Fitters take a motor out of a robot's elbow through a window in its side. Design the cover for that window.
- Datum: the elbow's pivot axis, x forward, z up, on a flat machined face (mm).
- Window corners: (80, −166), (80, 70), (−138, 70), (−138, −100), (−72, −166), rounded to 12.
- A foam seal lies in a rebate that reaches 6.5 outside the window. It stands 1 proud until the cover meets the metal.
- Seven M6 threads: (92, −160), (92, −45), (92, 70), (−30, 82), (−150, 70), (−150, −95), (−60, −178).
- A grease plug at (116, 57) must stay free.
- The cover rides on the moving arm, so keep it light. Dust and splashes reach it.
- 1,500 a year.

Only the seal loads this cover, so a flat sheet is enough. I choose 5052 aluminium, 3 mm thick: about a third of the weight of steel on a moving arm, and it resists splashes.

The outline follows the window 22 mm outside its edge. The screws lie 12 mm outside, which leaves 10 mm of sheet beyond their centres and room for a 10 mm head. The front edge comes to x 102, clear of the grease plug.

Holes of 6.6 mm let all seven screws start without forcing. Corners of 14 mm radius leave nothing sharp to catch. With no folds, it is cut by laser in one go, tumbled and powder coated.

CAD program (CadQuery, mm):

```python
"""Elbow side cover, drawn flat from the elbow's pivot axis: x is forward, y is the brief's z (up), and z points out from the machined face, which is z = 0."""

import cadquery as cq

CLEAR = {3: 3.4, 4: 4.5, 5: 5.5, 6: 6.6, 8: 9, 10: 11, 12: 13.5, 16: 17.5, 20: 22}
COVER_T = 3
SIDE_WINDOW = [(80, -166), (80, 70), (-138, 70), (-138, -100), (-72, -166)]
SIDE_SCREWS = [(92, -160), (92, -45), (92, 70), (-30, 82), (-150, 70), (-150, -95), (-60, -178)]


def make_elbow_side_cover():
    return (
        cq.Workplane("XY")
        .polyline(SIDE_WINDOW)
        .close()
        .offset2D(22, "intersection")
        .extrude(COVER_T)
        .edges("|Z")
        .fillet(14)
        .faces(">Z")
        .workplane(origin=(0, 0, 0))
        .pushPoints(SIDE_SCREWS)
        .hole(CLEAR[6])
    )


result = make_elbow_side_cover()
```
